In a prosthetic hand, a coil spring in a ring stops the load from driving the gears backward. This part passes torque between the spring and the next sun gear. Sizes run from its sun end, angles as seen from there.

- The sun (12 teeth, module 0.3, shift +0.3, 4.38 mm across the tips) reaches 0.9 mm in, is held at that depth by retaining compound, and turns with the part.
- The spring's 0.3 mm wire tangs reach from the ring (11.5 mm bore) in to a radius of about 4 mm. One lies at 0 degrees, 0.6 mm below the radius, and is pushed from either side.
- The driver's dog fills 0 to 110 degrees, radius 3.4 to 5.3 mm, up to 4.65 mm. The other tang needs 110 to 250 degrees free.
- A 6 mm bore in the driver, from 4.65 to 5.65 mm, pilots the part.
- A motor pinion with the sun's teeth starts at 5.75 mm; end play can close that gap.
- Torque: 27 N mm, greased. 800 a year.

What is left of the circle is the sector from 250 to 360 degrees, so the dog fills it: 110 degrees, 10.6 mm across and 4.6 mm long. Its face lies 0.05 mm from the tang. The part is 42CrMo4, turned, then milled to leave the dog, with 1 mm fillets where it meets the hub.

- The hub is 5.96 mm across and 5.6 mm long, so its last millimetre runs in the driver's 6 mm bore.
- A spline with the sun's own tooth form is broached right through. The sun then needs no separate key, and the broach has a free way out. About 0.75 mm of wall stays round it.
- That through spline would also fit the motor pinion. If the part floated onto it, the motor would be locked to its own output. A 5.4 mm countersink at that end takes the spline's first 0.5 mm away.

The part in build123d (millimetres):

```python
"""Lock follower. Carries the second sun; its dog pushes a tang so that the spring swells and jams."""

import math
from build123d import *

RUN = 0.04  # a running fit, off the shaft
SLIP = 0.02  # a locating fit, added to the spline's tooth spaces
END_PLAY = 0.05


def polar(radius, angle, about=(0, 0)):
    return about[0] + radius * math.cos(math.radians(angle)), about[1] + radius * math.sin(math.radians(angle))


PLANET_MODULE = 0.3
SUN_TEETH = 12
SUN_SHIFT = 0.3
PRESSURE_ANGLE = 20
BACKLASH = 0.05
SPRING_WIRE = 0.3
TANG_BEND = 0.6
DOG_D = 10.6
DOG_L = 4.6
DOG_FILLET = 1
FOLLOWER_HUB_D = 6
FOLLOWER_SINK_D = 5.4  # keeps the follower's spline off the motor pinion
DOG_PLAY = 70  # degrees of room on each side of the idle tang, which the coil's tolerance moves
CARRIER_T = 1
FOLLOWER_L = DOG_L + CARRIER_T
UP = (Align.CENTER, Align.CENTER, Align.MIN)
DOWN = (Align.CENTER, Align.CENTER, Align.MAX)


def gear(module, teeth, shift=0, backlash=BACKLASH, above=1, below=1.25):
    """An involute spur gear with a tooth on +x; with a negative backlash, the hole of an inner gear or a spline."""
    pressure, pitch = math.radians(PRESSURE_ANGLE), module * teeth / 2
    base, root, tip = pitch * math.cos(pressure), pitch + module * (shift - below), pitch + module * (shift + above)
    involute = lambda a: math.tan(a) - a
    thick = (module * (math.pi / 2 + 2 * shift * math.tan(pressure)) - backlash) / (2 * pitch) + involute(pressure)
    half = lambda r: math.degrees(thick - involute(math.acos(min(base / r, 1))))
    foot = max(base, root)
    radii = (foot, (foot + tip) / 2, tip)
    with BuildSketch() as sketch:
        with BuildLine():
            for k in range(teeth):
                middle, following = 360 * k / teeth, 360 * (k + 1) / teeth
                for side in (-1, 1):
                    ThreePointArc(*(polar(r, middle + side * half(r)) for r in radii))
                    if root < base:
                        Line(polar(root, middle + side * half(root)), polar(base, middle + side * half(base)))
                RadiusArc(polar(tip, middle - half(tip)), polar(tip, middle + half(tip)), -tip)
                RadiusArc(polar(root, middle + half(root)), polar(root, following - half(root)), -root)
        make_face()
    return sketch.sketch


def sun_spline():
    """The hole for the sun, whose own teeth key it in this part; turned so that the sun has a tooth gap on +x."""
    return Rot(0, 0, 180 / SUN_TEETH) * gear(PLANET_MODULE, SUN_TEETH, SUN_SHIFT, -SLIP, above=1.1, below=1.1)


def dog(side):
    """What lies on this side of the tangs; one face is at the tang that closes the hand, the other stands back by the play."""
    face = side * (SPRING_WIRE / 2 + END_PLAY) - TANG_BEND
    with BuildSketch() as sketch:
        Circle(DOG_D / 2)
        for turn in (0, -side * DOG_PLAY):
            with Locations(Rot(0, 0, turn) * Pos(0, face - side * DOG_D / 2)):
                Rectangle(2 * DOG_D, DOG_D, mode=Mode.SUBTRACT)
    return sketch.sketch


def follower_section():
    with BuildSketch() as sketch:
        add(dog(-1))
        Circle((FOLLOWER_HUB_D - RUN) / 2)
        fillet(sketch.vertices().filter_by(lambda v: v.Y < -SPRING_WIRE).sort_by_distance((0, 0, 0))[:2], DOG_FILLET)
    return sketch.sketch


with BuildPart() as follower:
    extrude(follower_section(), DOG_L, dir=(0, 0, -1))
    Cylinder((FOLLOWER_HUB_D - RUN) / 2, FOLLOWER_L, align=DOWN)
    extrude(sun_spline(), FOLLOWER_L, dir=(0, 0, -1), mode=Mode.SUBTRACT)
    with Locations((0, 0, -FOLLOWER_L)):
        Cone(FOLLOWER_SINK_D / 2, 0, FOLLOWER_SINK_D / 2, align=UP, mode=Mode.SUBTRACT)

result = follower.part
```
